Top casing of a small turbomolecular pump. It hangs the 4.4 kg pump from the chamber, holds vacuum and carries the rotor's upper bearing post. Heights run up from the body's joint face.

- Top: standard CF63 joint, copper gasket, M8 bolts.
- Body: 82 mm bore, 3.5 deep, with an O-ring in its mouth; 100 mm across flats. Four M5 screws reach up 6.5 mm, at radius 48 and 50° either side of the X axis, both ends.
- Stator rings, 77.94 mm outside: top face at 35.7, with a rim 72 mm across up to 36.7. A wave spring on that face, 72.4 x 77.4 mm, must be held at 1.5 high (250 N).
- Rotor: 69 mm, turning, up to 46.
- Post, on the axis: shoulder at 47, pilot 9.98 x 1.5, then M9 x 0.75 up to 53.

Gas must pass the post freely. Some users add an inlet screen. Bake 100 °C. 4,000 a year.

A copper gasket needs a hard, sharp edge, so this is 304L, turned from bar. The knife edge sits 0.65 mm under the face and its flank is ground. The stack bore and the post's seat are cut in one chucking, so that rings and post share an axis.

The 78 mm bore ends in a shoulder at 37.2, which holds the spring at 1.5 mm. Above it a 70 mm bore leaves the rotor 0.5 mm.

Three arms carry the post's hub. They are 8 mm deep for stiffness but only 1.5 mm wide, and with their fillets they cover about 4% of the inlet. Their upper edges are broken.

The neck is 75 mm outside, which leaves room for the M8 heads. Its 2.5 mm wall sees only 0.1 × 37.5 / 2.5 = 1.5 MPa from the atmosphere. A groove at 60 takes a snap-in screen, and two shallow grooves across the flange let helium reach the gasket for a leak test.

CAD program (build123d, mm):

```python
"""Envelope."""

from math import cos, radians, sin, tan
from build123d import *

ACROSS = 100
ROUND_D = 112
ENVELOPE_H = 69
EDGE = 0.3
THREAD_END = 1.1
STACK_D, SPIGOT_D, SPIGOT_H, PLAY = 78, 82, 3, 0.06
TIE_R = 48
TIE_ANGLE = 50
TIE_TAP = 9
CF_D, CF_T, CF_PCD, CF_HOLE, CF_BOLTS, CF_SLOT = 114, 17.5, 92.2, 8.4, 8, 3.6
CF_WALL, CF_KNIFE, CF_TIP, CF_FLOOR, CF_FLANK, CF_EDGE = 82.5, 77.2, 0.65, 1.2, 20, 0.2
LEAK_BALL, LEAK_DEEP, LEAK_ANGLE = 5, 0.6, 67.5
INLET_D, THROAT_D, NECK_D, NECK_Z, WAIST_D, WAIST_Z, SKIRT_H = 70, 68.6, 75, 46, 87, 34, 24
LEDGE_Z, SCREEN_Z, SCREEN_W, SCREEN_D = 57, 60, 1.5, 70.8
SPIDER_Z, SPIDER_T, HUB_D, ARM_T, ARM_R, ARM_ANGLE = 47, 8, 20, 1.5, 4.5, 60
SHEET = 0.4
STACK_Z = 1
STAGE = 5.5
*FINE_Z, COARSE_Z = [STACK_Z + k * STAGE for k in range(7)]
STACK_SPRING, TOP_RING_H = (72.4, 77.4, 1.5), 1.3
STACK_TOP = COARSE_Z + SHEET + TOP_RING_H
STUB_D = 9
PILOT_D = 10
PILOT_H = 1.5
FUNNEL_D = 13
UP, DOWN = (Align.CENTER, Align.CENTER, Align.MIN), (Align.CENTER, Align.CENTER, Align.MAX)
CUT = Mode.SUBTRACT


def polar(r, angle):
    return r * cos(radians(angle)), r * sin(radians(angle))


TIES = [polar(TIE_R, angle) for angle in (TIE_ANGLE, 180 - TIE_ANGLE, 180 + TIE_ANGLE, -TIE_ANGLE)]


def turned(*profiles):
    """A solid of revolution about Z through (radius, z) points."""
    with BuildPart() as p:
        with BuildSketch(Plane.XZ):
            Polygon(*[q for profile in profiles for q in profile], align=None)
        revolve(axis=Axis.Z)
    return p.part.solid()


def drilled(d, depth, tap=0, tap_depth=0):
    """A blind hole down from z = 0, with the drill's point and its thread."""
    thread = [(tap / 2, 0), (tap / 2, -tap_depth), (d / 2, -tap_depth)] if tap else [(d / 2, 0)]
    return turned([(0, 0)], thread, [(d / 2, -depth), (0, -depth - d / 2 * tan(radians(31)))])


KNIFE_Z, CF_BACK, SPIDER_TOP = ENVELOPE_H - CF_TIP, ENVELOPE_H - CF_T, SPIDER_Z + SPIDER_T
POST_TOP, STUB_Z = SPIDER_TOP - (FUNNEL_D - STUB_D) / 2, SPIDER_Z + PILOT_H + THREAD_END
KNIFE = [(CF_WALL / 2, KNIFE_Z - (CF_WALL - CF_KNIFE) / 2 * tan(radians(CF_FLANK))), (CF_KNIFE / 2, KNIFE_Z), (CF_KNIFE / 2 - 0.3, ENVELOPE_H - CF_FLOOR)]
RECESS_MOUTH = [(CF_WALL / 2 + CF_EDGE, ENVELOPE_H), (CF_WALL / 2, ENVELOPE_H - CF_EDGE)]
FLANGE_OUT = [(CF_D / 2 - EDGE, ENVELOPE_H), (CF_D / 2, ENVELOPE_H - EDGE), (CF_D / 2, CF_BACK + EDGE), (CF_D / 2 - EDGE, CF_BACK)]
NECK_OUT = [(NECK_D / 2, CF_BACK), (NECK_D / 2, NECK_Z), (WAIST_D / 2, WAIST_Z), (ROUND_D / 2, SKIRT_H)]
SKIRT_OUT = [(ROUND_D / 2, 0), ((SPIGOT_D - PLAY) / 2, 0), ((SPIGOT_D - PLAY) / 2, EDGE - SPIGOT_H), ((SPIGOT_D - PLAY) / 2 - EDGE, -SPIGOT_H)]
INLET_IN = [(INLET_D / 2 + EDGE, ENVELOPE_H - CF_FLOOR), (INLET_D / 2, ENVELOPE_H - CF_FLOOR - EDGE), (INLET_D / 2, LEDGE_Z + 0.5),
            (THROAT_D / 2, LEDGE_Z), (THROAT_D / 2, SPIDER_TOP)]
HUB_IN = [(FUNNEL_D / 2, SPIDER_TOP), (STUB_D / 2, POST_TOP), (STUB_D / 2, STUB_Z + 0.1), (PILOT_D / 2, STUB_Z + 0.1), (PILOT_D / 2, SPIDER_Z)]
STACK_IN = [(INLET_D / 2, SPIDER_Z), (INLET_D / 2, STACK_TOP + STACK_SPRING[2]), (STACK_D / 2, STACK_TOP + STACK_SPRING[2]),
            (STACK_D / 2, 2 - SPIGOT_H), (STACK_D / 2 + 0.8, -SPIGOT_H)]


def spider_windows():
    with BuildSketch() as s:
        Circle(THROAT_D / 2)
        Circle(HUB_D / 2, mode=CUT)
        with PolarLocations(THROAT_D / 4, 3, ARM_ANGLE):
            Rectangle(THROAT_D / 2 + 1, ARM_T, mode=CUT)
        fillet([v for v in s.vertices() if abs(v.Y) > 0.01], ARM_R)
    return s.sketch


with BuildPart() as p:
    add(turned(FLANGE_OUT, NECK_OUT, SKIRT_OUT, (RECESS_MOUTH + KNIFE + INLET_IN + HUB_IN + STACK_IN)[::-1]))
    with Locations((0, 0, SCREEN_Z)):  # snap groove for an inlet screen
        Cylinder(SCREEN_D / 2, SCREEN_W, align=UP, mode=CUT)
    chamfer(p.edges(Select.LAST).filter_by(Plane.XY).group_by(SortBy.RADIUS)[0], CF_EDGE)
    with BuildSketch(Plane.XY.offset(SPIDER_Z)):
        add(spider_windows())
    extrude(amount=SPIDER_T, mode=CUT)
    with BuildPart(mode=CUT):  # the spider's upper edges are broken as far as the wall
        with BuildSketch(Plane.XY.offset(SPIDER_TOP - CF_EDGE)):
            add(spider_windows())
        extrude(amount=CF_EDGE, taper=-45)
        Cylinder(THROAT_D / 2 - CF_EDGE, ENVELOPE_H, align=UP, mode=Mode.INTERSECT)
    with BuildSketch(Plane.XY.offset(CF_BACK)):
        with PolarLocations((CF_PCD + CF_SLOT) / 2, CF_BOLTS):
            SlotCenterToCenter(CF_SLOT, CF_HOLE)
    extrude(amount=CF_T, mode=CUT)
    chamfer(p.edges(Select.LAST).filter_by(Plane.XY), CF_EDGE)
    with Locations((0, 0, ENVELOPE_H - LEAK_DEEP + LEAK_BALL / 2)):  # leak-test grooves
        with PolarLocations(CF_WALL / 2 - 1, 2, LEAK_ANGLE):
            Cylinder(LEAK_BALL / 2, CF_D / 4, rotation=(0, 90, 0), align=UP, mode=CUT)
    with PolarLocations(ACROSS / 2, 4):  # flats
        Box(ROUND_D - ACROSS, ACROSS, WAIST_Z, align=(Align.MIN, Align.CENTER, Align.MIN), mode=CUT)
    chamfer(p.faces().filter_by_position(Axis.Z, -0.01, 0.01)[0].outer_wire().edges(), EDGE)  # foot of the skirt
    with Locations(*[Pos(x, y) * Rot(180, 0, 0) for x, y in TIES]):
        add(drilled(4.2, TIE_TAP + 2.5, 5, TIE_TAP), mode=CUT)
        Cone(5 / 2, 5 / 2 + EDGE, EDGE, align=DOWN, mode=CUT)

result = p.part
```
